- After a stator slot is wound, this piece closes its mouth. It keeps the wires in until resin is poured, and insulates them from the tooth tips.
- The slot's liner has two lips whose inner faces lie 23.25 mm from the motor's axis, with 2 mm open between them.
- At that height the lined slot is 6.1 mm wide, with 0.35 mm corner radii.
- Liner length: 80 mm. The piece is pushed in from one end, over the finished coils.
- 560 V between winding and iron; up to 130 C.
- Needed: 120,000 a year.

A flat strip is enough, because the liner's lips already give it a seat. It is cut from 0.5 mm PET on a steel-rule die. That is twice the liner's thickness, so the strip can be pushed the length of the slot, yet it takes little room from the copper.

The width is 5.4 mm. The strip laps each lip by (5.4 - 2) / 2 = 1.7 mm, so a surface path from wire to tooth has to run back under the strip before it reaches the mouth. About 0.35 mm stays free on each side, which clears the liner's corner radii and lets the strip lie flat.

It is as long as the liner, 80 mm, so the lap holds right out to the slot's ends. The wires don't press on it: the wound coils stay about 0.4 mm clear of its edges. Coils and lips keep it in the slot, but left loose it could slide lengthwise until the resin sets. So it is set flush with the liner's ends as soon as it is in, while both ends can still be reached, and a small drop of fast-curing epoxy at one end tacks it to a lip, clear of the mouth.

CAD program (build123d, mm):

```python
"""Slot wedge."""

from build123d import *

SHEET_T = 0.5
SHEETS = 150
STACK_L = SHEET_T * SHEETS
SLOT_TOP = 23
LINER_T = 0.25
WEDGE_W, WEDGE_T = 5.4, 0.5  # laps each lip by 1.7: 3 of creepage from winding to iron, all in resin
OVERHANG = 2.5  # the liners run on through the insulators' plates: creepage from winding to iron
LINER_L = STACK_L + 2 * OVERHANG

with BuildPart() as wedge:
    with Locations((SLOT_TOP + LINER_T, 0, 0)):
        Box(WEDGE_T, WEDGE_W, LINER_L, align=(Align.MIN, Align.CENTER, Align.MIN))

result = wedge.part
```
